Two light components lie on the aluminium plate of a small quadcopter and need something to hold them there. One part should serve both.
- A capacitor: a can 10 mm across and 20 mm long, lying on its side, 2.5 g. Its legs are soldered to a board that moves slightly on rubber mounts.
- A radio receiver: 11 x 18 x 3 mm, 1.5 g, with bare solder joints underneath that must not touch the metal.
- Motor vibration all the time, and shocks of 3 g.
- No screw holes are available in either component.
- Dry, 0 °C up to about 45 °C under the cover.
- 200 a year.

Neither component can take a screw, and both weigh next to nothing: at 3 g the capacitor pulls with 0.0025 x 9.81 x 3 = 0.07 N. Double-sided adhesive foam is enough. It also insulates and gives a little, which spares the capacitor's legs when their board moves.

The piece is 10 x 16 mm. That leaves 0.5 mm at the sides and 1 mm at the ends under the receiver, so no sticky edge shows, and it supports most of the can's length. At 2 mm thick, the foam can close round solder joints and still keep them off the plate.

It is cut from sheet as a plain rectangle with 1 mm corners, and the same piece goes under both components.

The model, in FreeCAD:

```python
"""Foam tape."""

import FreeCAD as App
import Part
from FreeCAD import Vector

TAPE = (10, 16, 2)

tape = Part.makeBox(*TAPE, Vector(-TAPE[0] / 2, -TAPE[1] / 2, 0))
corners = [
    e for e in tape.Edges
    if abs(e.Vertexes[0].Z - e.Vertexes[1].Z) > TAPE[2] / 2
]
result = tape.makeFillet(1, corners)

Part.show(result)
```
